- The left side plate of a glass lifter's carrier. It holds two link pivots and sets where the tilt locks and stops.
- Datum: the outer pivot; angles run from straight up toward the back, away from the glass.
- Outer pivot: a 20 mm shoulder screw from outside, on into the carrier block; 10.2 kN.
- Inner pivot, 39 below and 27 back: an 18 mm spigot, 6.5 long, from inside, and a countersunk M12 screw from outside, flush; 7.2 kN.
- Carrier block, welded on inside: from 86 below to 16 above, 35 forward to 16 back.
- A link swings 2 mm outside, from 33.8° to 146.1°. Its sprung 10 mm pin, 109 from the datum, must lock at 33.8° and 141.3° and slide on the plate between them.
- At 33.8° a toe of radius 14, centred 132 out at 55°, must land on the plate. It may land slightly early.
- A bumper on an M8 screw sits 81 below and 5 back.
- 300 a year.

The outer link and its pin turn about the outer pivot, so the plate's working edge is an arc round it. A radius of 118 meets the toe, which reaches in to 132 - 14. It also leaves 4 mm of plate outside the pin's track, so the pin slides on a full face between its notches. The arc runs about 11° past both ends of the link's swing.

The level notch is 11.6 wide for the 10 mm pin. The upright one is 13.6, with the extra 2 mm all toward level. If the toe lands early, the link stops short of upright, and the pin still drops in.

The plate is 12.7 thick, routed from 6061-T6 and welded to the block. That thickness holds the flush M12 head and still leaves 8.3 mm of bore for the spigot. Its straight foot lies flush with the block's front face. Both pivots are bored after welding, in line with the opposite cheek.

CAD program (build123d, mm):

```python
"""Left cheek. x runs up and y back, with the outer pivot at (39, 117); the inside face is z = 0, the outside z = -12.7."""

import math
from build123d import *

SINK = 2.24  # ISO 10642 head, in thread diameters
edge_break = 0.5
plate_z = 60
plate_t = 15.88
wear_t = 3.04
wear_z = plate_z + plate_t
thrust_t = 3
block_z0 = wear_z + wear_t + thrust_t
OUTER_LOW, OUTER_TOP, INNER_LOW, INNER_TOP = Vector(39, 117), Vector(226, 242), Vector(0, 144), Vector(119, 261)
level_tilt = 84  # degrees of tilt at which the glass hangs level
outer_len, inner_len = (OUTER_TOP - OUTER_LOW).length, (INNER_TOP - INNER_LOW).length
side_t = 12.7
outer_w = 41
pivot_d = 20
inner_m = 12
sleeve_spigot = 18


def bearing_of(v):
    return math.degrees(math.atan2(v.Y, v.X))


def polar(centre, r, angle):
    return centre + Vector(r, 0).rotate(Axis.Z, angle)


def outer_angle_at(tilt):
    """The outer links' angle on the carrier when the lift bar has turned by tilt."""
    reach = INNER_LOW - (INNER_TOP - OUTER_TOP).rotate(Axis.Z, tilt) - OUTER_LOW
    return (bearing_of(reach) + math.degrees(math.acos((outer_len**2 + reach.length**2 - inner_len**2) / (2 * outer_len * reach.length)))) % 360


upright_angle = bearing_of(OUTER_TOP - OUTER_LOW)
flat_angle = outer_angle_at(90)
level_angle = outer_angle_at(level_tilt)
cheek_r, cheek_land, cheek_foot, cheek_corner = 118, 12, (-58, 136), 6
lock_r = 109
lock_notch = 11.6
lock_lead = 2  # the upright notch is wider toward level, so the pin drops in when a load lands the toe early
bumper_d = 41
bumper_m = 8
bumper_r = 70
BUMPER = polar(polar(OUTER_LOW, bumper_r, flat_angle), (outer_w + bumper_d) / 2, flat_angle + 90)  # stops the outer link at 90 degrees of tilt
Z = Vector(0, 0, 1)


def make_cheek():
    start, end = upright_angle - cheek_land, flat_angle + cheek_land
    corners = [polar(OUTER_LOW, cheek_r, end), Vector(cheek_foot[0], block_z0), Vector(cheek_foot[1], block_z0), polar(OUTER_LOW, cheek_r, start)]
    with BuildPart() as part:
        with BuildSketch() as outline:
            with BuildLine():
                CenterArc(OUTER_LOW, cheek_r, start, end - start)
                Polyline(*corners)
            make_face()
            fillet(outline.vertices(), cheek_corner)
            for a, w in ((upright_angle + math.degrees(lock_lead / 2 / lock_r), lock_notch + lock_lead), (level_angle, lock_notch)):  # notches for the tilt lock
                SlotCenterPoint(polar(OUTER_LOW, lock_r + 10, a), polar(OUTER_LOW, lock_r - 0.5, a), w, mode=Mode.SUBTRACT)
        extrude(amount=side_t, dir=Z)
        with Locations(OUTER_LOW + Z * side_t):
            CounterSinkHole(pivot_d / 2, pivot_d / 2 + edge_break, None, 90)
        with Locations(INNER_LOW + Z * side_t):
            CounterSinkHole(sleeve_spigot / 2, SINK * inner_m / 2, None, 90)
        with Locations(BUMPER):
            Hole(bumper_m / 2)
    return part.part


result = mirror(make_cheek(), Plane.XY)
```
